Housing body for a 400 V car charger, outdoors, IP55, −30 to +50 °C, 50,000 a year. Datum: unit centre on the wall, x right, y up, z out.

- Wall plate: face at z 6; two prongs 16 × 3 mm pointing up, x ±22, y 70 to 78, z 11; two lugs with inner faces at x ±63.5, y −60.5, z 10.5, for 3.5 mm side screws.
- Power board: underside at z 24, screws at (±18, −26), (±26, 77), (−75, −14), (73, −35.5).
- Cover: lands at z 76.5 on M4 screws at (±68, ±68). Its foam ring, 3.1 mm wide inside a 187 mm rounded square, hangs to z 72.7 and needs 1.2 mm of squeeze. Its inner lip has a notch for a key, 3 mm wide, at x 0, y 87 to 91.
- Bezel: a sprung eye, window 9 × 4 mm from z 54, inner face at y 96.4.
- Cables: from below, M32 for a 16 mm lead, M32 for supply, M20 for data; M25 behind at (−38, −44). Saddles with screws 34 mm apart clamp lead (200 N pull) and supply (19 mm, 100 N).

Mains inside and weather outside call for flame-retardant polycarbonate, injection moulded with a 3 mm wall.

The rim carries a 2 mm wide tongue up to z 73.9, which presses the foam by the 1.2 mm asked. Four 10 mm bosses stop the cover at z 76.5. They take hot-set M4 inserts, 5 mm across, since the cover is opened for wiring and service. The tapered core down each boss is 3.3 mm across at its tip and 4.5 mm at the top, so that the 4.6 mm hole stands and gives the insert 0.4 mm of bite. A 3.7 mm tip would make the core 4.9 mm across at the top and 4.75 mm at the insert's foot, wider than that hole, and leave only 0.1 to 0.25 mm.

The three lower cable entries share one flat wall, so one slide forms them all. It sits 17 mm up inside a shroud that keeps rain off. Above it, cradles of 10.5 mm radius with screw posts on both sides give the cable clamps their lower jaw, so that pulls stay off the terminals.

Behind the back, a skirt closes the gap to the wall plate. Two sleeves fit over the prongs with 0.3 mm at each edge and 0.15 mm at each face, and two blocks take the lug screws. A barb on top overlaps the bezel's eye by about 1 mm. A 3 mm hole in the back lets the box breathe through a membrane.

The model, in CadQuery:

```python
"""Tub."""

import math
import cadquery as cq

WALL, SKIN, RIB, PLAY, DRAFT = 3, 2.5, 1.5, 0.3, 1
SMALL_PILOT, LARGE_PILOT, PILOT_DEPTH = 2.5, 2.8, 8.9  # for 3 and 3.5 mm thread-forming screws
PLATE = (86.5, 93, 130)
RIM = (94, 108, 220)
PLATE_Z = 6
BACK_Z = 13
SKIRT_ROOT = 21
POWER_Z = 24
RIM_Z = 72
SEAT_Z = 79
TUB_ROWS = [(BACK_Z, (82, 84.5, 105), 90), (18, (91.5, 96, 140), 30), (30, (93, 106, 210), 6), (RIM_Z, RIM, 0)]
CATCH_Y = 97.4
CATCH_Z = 54
CATCH_W = 8
CATCH_H = 4
SPRUE_D = 4
TONGUE = (0.9, 2.9)
GASKET_Z, GASKET_H, SQUEEZE = 72.7, 4, 0.3
CORNER, CORNER_Z = 68, SEAT_Z - SKIN
INSERT_HOLE = 4.6
INSERT_L = 8
CORNER_BOSS_D = 10
KEY_Y = RIM[0] - 4  # a rib in the tub lets the cover seat only upright
SIDES = (-1, 1)
CORNERS = [(i * CORNER, j * CORNER) for i in SIDES for j in SIDES]
SHROUD_L, SHROUD_W, SHROUD_Y = 128, 52, -96.5
ENTRY_X, ENTRY_Y, ENTRY_Z = (SHROUD_L - SHROUD_W) / 2, -79.5, 40  # centred in the shroud's ends, 45 free for a gland
DATA_Z = 47  # the data cable passes over the parts on the power board
M32, M25, M20 = 32.3, 25.3, 20.3  # holes for glands with EN 60423 threads
REAR_ENTRY, VENT, VENT_D = (-ENTRY_X, -44), (0, -40), 3
LEAD_D = 16
SADDLE_Y = -64
SADDLE_SPAN = 34
JAW_R = 10.5
BRACE_Z, BRACE_L = 23, 26
SADDLES = [(i * ENTRY_X, SADDLE_Y) for i in (1, -1)]
SADDLE_SCREWS = [(x + i * SADDLE_SPAN / 2, y) for x, y in SADDLES for i in SIDES]
LUG_Y = -52
LUG_SEAT = 66
LUG_SCREW_Y = -60.5
LUG_Z = 10.5
LUG_PLAY = 0.4
LUG_DEPTH = 15.5
PRONG_X = 22
PRONG_Y = 70
PRONG_Z = 11
PRONG_W = 16
BOARD_SCREWS, GUARD_SCREWS = [(-18, -26), (18, -26)], [(-75, -14), (73, -35.5), (-26, 77), (26, 77)]
POWER_SCREWS = BOARD_SCREWS + GUARD_SCREWS
POLE = 10.16
TERMINAL_X = 40
RESTS = [(i * (TERMINAL_X + POLE / 2), -15) for i in SIDES]  # take the screwdriver's push at the terminals


def squircle(size, z=0, inset=0):
    """The eight tangent arcs of a rounded square."""
    half, diagonal, flank = (v - inset for v in size)
    a, b = flank - half, flank - diagonal
    centre = (a * a - b * b) / (math.sqrt(8) * b - 2 * a)
    radius = diagonal - centre * math.sqrt(2)
    turn = 2 * math.atan2(half - radius - centre, centre)
    x, y = centre + radius * math.cos(turn), centre + radius * math.sin(turn)
    corner = diagonal / math.sqrt(2)
    quarter = [(x, -y), (half, 0), (x, y), (corner, corner)]
    points = []
    for _ in range(4):
        points += [cq.Vector(u, v, z) for u, v in quarter]
        quarter = [(-v, u) for u, v in quarter]
    return [cq.Edge.makeThreePointArc(*(points * 2)[k:k + 3]) for k in range(0, 16, 2)]


def contour(arcs, t):
    """The curve at t, from 0 to 1, on the Bezier patch that four arcs control."""
    start, middle, end, weight = cq.Vector(), cq.Vector(), cq.Vector(), 0
    for arc, b in zip(arcs, ((1 - t) ** 3, 3 * t * (1 - t) ** 2, 3 * t * t * (1 - t), t ** 3)):
        w = arc.tangentAt(0).dot(arc.tangentAt(0.5))
        centre = arc.arcCenter()
        start += arc.startPoint() * b
        middle += (centre * w + arc.positionAt(0.5) - centre) * b
        end += arc.endPoint() * b
        weight += w * b
    steps = [k / 6 for k in range(7)]
    points = []
    for s in steps:
        p, q, r = (1 - s) ** 2, 2 * s * (1 - s), s * s
        points.append((start * p + middle * q + end * r) * (1 / (p + q * weight + r)))
    tangents = [(middle - start * weight) * 2, (end * weight - middle) * 2]
    return cq.Edge.makeSpline(points, tangents=tangents, parameters=steps, scale=False)


def bowl(depth=0):
    """The smooth body that the control sections shape, or the one that lies so deep under its skin."""
    sections = []
    for (z, size, lean), mitre in zip(TUB_ROWS, (1, 1.15, 1.15, 1)):
        shift, lean = depth * mitre, math.radians(lean)
        sections.append(squircle(size, z + shift * math.sin(lean), shift * math.cos(lean)))
    patches = list(zip(*sections))
    wires = [cq.Wire.assembleEdges([contour(arcs, k / 24) for arcs in patches]) for k in range(25)]
    return cq.Workplane(obj=cq.Solid.makeLoft(wires))


def slab(size, root, tip, inset=0, draft=DRAFT):
    tip_inset = inset + abs(tip - root) * math.tan(math.radians(draft))
    wires = [cq.Wire.assembleEdges(squircle(size, z, i)) for z, i in ((root, inset), (tip, tip_inset))]
    return cq.Workplane(obj=cq.Solid.makeLoft(wires, True))


def band(size, root, tip, outer, inner, draft=DRAFT):
    """A wall between two insets that thins from root to tip."""
    return slab(size, root, tip, outer, draft).cut(slab(size, root, tip, inner, -draft))


def post(d, root, tip):
    """A drafted boss or core pin, d across at its tip."""
    length = abs(tip - root)
    cone = cq.Solid.makeCone(
        d / 2 + length / 100, d / 2, length, cq.Vector(0, 0, root), cq.Vector(0, 0, tip - root)
    )
    return cq.Workplane(obj=cone)


def footed_post(d, root, tip, radius):
    """A post with a rounded root, on a disc that lies in the floor."""
    body = post(d, root, tip).union(post(d + 3 * radius, root, root - 0.5))
    return body.edges(cq.selectors.RadiusNthSelector(1)).fillet(radius)


def block(origin, width, height, length, draft=DRAFT, plane="XY"):
    """A block that widens along its length."""
    growth = 2 * abs(length) * math.tan(math.radians(draft))
    return (
        cq.Workplane(plane, origin=origin)
        .rect(width, height)
        .workplane(offset=length)
        .rect(width + growth, height + growth)
        .loft(ruled=True)
    )


def copies(body, spots):
    """The body at each of the spots."""
    return cq.Workplane(obj=cq.Compound.makeCompound([body.val().translate(cq.Vector(*s)) for s in spots]))


def below(y, z):
    """The space below a drafted plane across the charger at height y."""
    plane = cq.Plane((0, y, z), (1, 0, 0), (0, -1, 0)).rotated((DRAFT, 0, 0))
    return cq.Workplane(plane).rect(300, 300).extrude(100)


def seams(body, *parts):
    """The edges where the parts of a body meet."""
    old = cq.Compound.makeCompound([e for part in parts for e in part.edges().vals()])

    def is_new(edge):
        spots = [cq.Vertex.makeVertex(*edge.positionAt(t).toTuple()) for t in (0.3, 0.6)]
        return any(old.distance(spot) > 0.001 for spot in spots)

    return body.edges().filter(is_new)


def shroud(inset, top, taper):
    tip_inset = inset + (top - SHROUD_Y) * math.tan(math.radians(taper))
    return (
        cq.Workplane("XZ", origin=(0, SHROUD_Y, ENTRY_Z))
        .slot2D(SHROUD_L - 2 * inset, SHROUD_W - 2 * inset)
        .workplane(offset=SHROUD_Y - top)
        .slot2D(SHROUD_L - 2 * tip_inset, SHROUD_W - 2 * tip_inset)
        .loft(ruled=True)
    )


def tub_room():
    """The tub's inside, less the shelf that carries the grommets."""
    room = bowl(WALL)
    shelf = shroud(0, SADDLE_Y, 0).intersect(below(ENTRY_Y + WALL, ENTRY_Z))
    return seams(room.cut(shelf), room, shelf).fillet(WALL / 2)


PRONGS = [(i * PRONG_X, 0) for i in SIDES]

skirt_z, floor = PLATE_Z + PLAY, BACK_Z + WALL
skirt = band(PLATE, SKIRT_ROOT, skirt_z, 0, SKIN).cut(below(LUG_Y + 0.5, skirt_z))
# sleeves for the prongs and blocks for the lug screws
sleeve = block((0, PRONG_Y + 0.1 + 20 / 2, skirt_z), PRONG_W + 6, 20, 9)
skirt = skirt.union(copies(sleeve, PRONGS).intersect(slab(PLATE, floor, 0, 1)))
growth = 11 * math.tan(math.radians(DRAFT))
lug_root = cq.Sketch().rect(12, 7.5).vertices().fillet(1.5)
lug_tip = cq.Sketch().rect(12 + 2 * growth, 7.5 + 2 * growth).vertices().fillet(1.5 + growth)
lug_block = (
    cq.Workplane(origin=(0, LUG_SCREW_Y, skirt_z))
    .placeSketch(lug_root, lug_tip.moved(cq.Location(cq.Vector(0, 0, 11))))
    .loft(ruled=True)
)
skirt = skirt.union(copies(lug_block, [(i * (LUG_SEAT - SKIN - LUG_PLAY - 6), 0) for i in SIDES]))

# the cores widen to 4.5 at the top, inside the holes for the inserts
bosses = copies(post(CORNER_BOSS_D, floor, CORNER_Z), CORNERS).cut(copies(post(3.3, CORNER_Z, floor), CORNERS))
corner_rib = block((RIM[1] - 4, 0, RIM_Z - 1), 9, RIB, -36, 0.5)
for k in range(4):
    bosses = bosses.union(corner_rib.rotate((0, 0, 0), (0, 0, 1), 45 + 90 * k))
bosses = (
    bosses.union(block((0, KEY_Y, CORNER_Z - 0.5), RIB, 4, POWER_Z - CORNER_Z, 0.5))
    .union(copies(footed_post(6.5, floor, POWER_Z, WALL / 3), POWER_SCREWS))
    .union(copies(footed_post(WALL, floor, POWER_Z, WALL / 3), RESTS))
    .intersect(bowl(WALL / 2).union(slab(RIM, RIM_Z - 2, SEAT_Z, 4)))
)

# cradles of the cable clamps
jaws = (
    cq.Workplane("XZ", origin=(0, SADDLE_Y, ENTRY_Z + JAW_R - LEAD_D / 2))
    .pushPoints([(i * ENTRY_X, 0) for i in SIDES])
    .circle(JAW_R)
    .extrude(BRACE_L / 2, both=True)
)
cradles = (
    copies(post(9.5, BACK_Z, ENTRY_Z), SADDLE_SCREWS)
    .union(copies(block((0, 0, BRACE_Z), RIB, BRACE_L, BACK_Z - BRACE_Z), SADDLE_SCREWS))
    .union(copies(block((0, 0, ENTRY_Z), SADDLE_SPAN, 2.2, BACK_Z - ENTRY_Z, 0.5), SADDLES))
    .cut(jaws)
    .intersect(bowl(WALL / 2))
)

shell, hood = bowl(), shroud(0, SADDLE_Y, -DRAFT)
tub = seams(shell.union(hood), shell, hood).fillet(2)
tub = tub.union(skirt).cut(tub_room()).cut(shroud(WALL, ENTRY_Y, DRAFT))
tub = tub.newObject(tub.faces("<Y").val().innerWires()[0].Edges()).fillet(1)  # where the lead may rub
tub = tub.union(band(RIM, RIM_Z, GASKET_Z + SQUEEZE * GASKET_H, *TONGUE))  # sealing tongue
tub = tub.union(post(SPRUE_D, BACK_Z, skirt_z))
catch = (
    cq.Workplane("YZ", origin=(0, CATCH_Y, CATCH_Z))
    .polyline([(-5, 0), (0, 0), (0, 1), (-1.5, CATCH_H), (-5, CATCH_H + 0.2)])
    .close()
    .extrude(CATCH_W / 2, both=True)
)
tub = tub.union(catch)
for x, z, d in ((-ENTRY_X, ENTRY_Z, M32), (0, DATA_Z, M20), (ENTRY_X, ENTRY_Z, M32)):
    tub = tub.cut(cq.Workplane("XZ", origin=(x, ENTRY_Y, z)).circle(d / 2).extrude(-(WALL + 0.5)))
for spot, d in ((REAR_ENTRY, M25), (VENT, VENT_D)):
    tub = tub.cut(copies(post(d, floor, BACK_Z), [spot]))
for i in SIDES:
    pilot = post(LARGE_PILOT, 0, -LUG_DEPTH).rotate((0, 0, 0), (0, 1, 0), i * 90)
    tub = tub.cut(pilot.translate((i * LUG_SEAT, LUG_SCREW_Y, LUG_Z)))
prong_slot = block((0, PRONG_Y - 0.5, PRONG_Z), PRONG_W + 2 * PLAY, WALL + PLAY, -18, plane="XZ")
tub = tub.cut(copies(prong_slot, PRONGS))
tub = tub.union(bosses)
tub = seams(tub.union(cradles), tub, cradles).fillet(WALL / 4)
inserts = (
    cq.Workplane(origin=(0, 0, CORNER_Z))
    .pushPoints(CORNERS)
    .circle(INSERT_HOLE / 2)
    .extrude(-(INSERT_L + 1))
)
tub = tub.cut(inserts)
tub = tub.cut(copies(post(SMALL_PILOT, POWER_Z, POWER_Z - PILOT_DEPTH), POWER_SCREWS))
tub = tub.cut(copies(post(LARGE_PILOT - 0.2, ENTRY_Z, floor + 1), SADDLE_SCREWS))  # 2.8 to 3.1 where the thread bites

result = tub
```
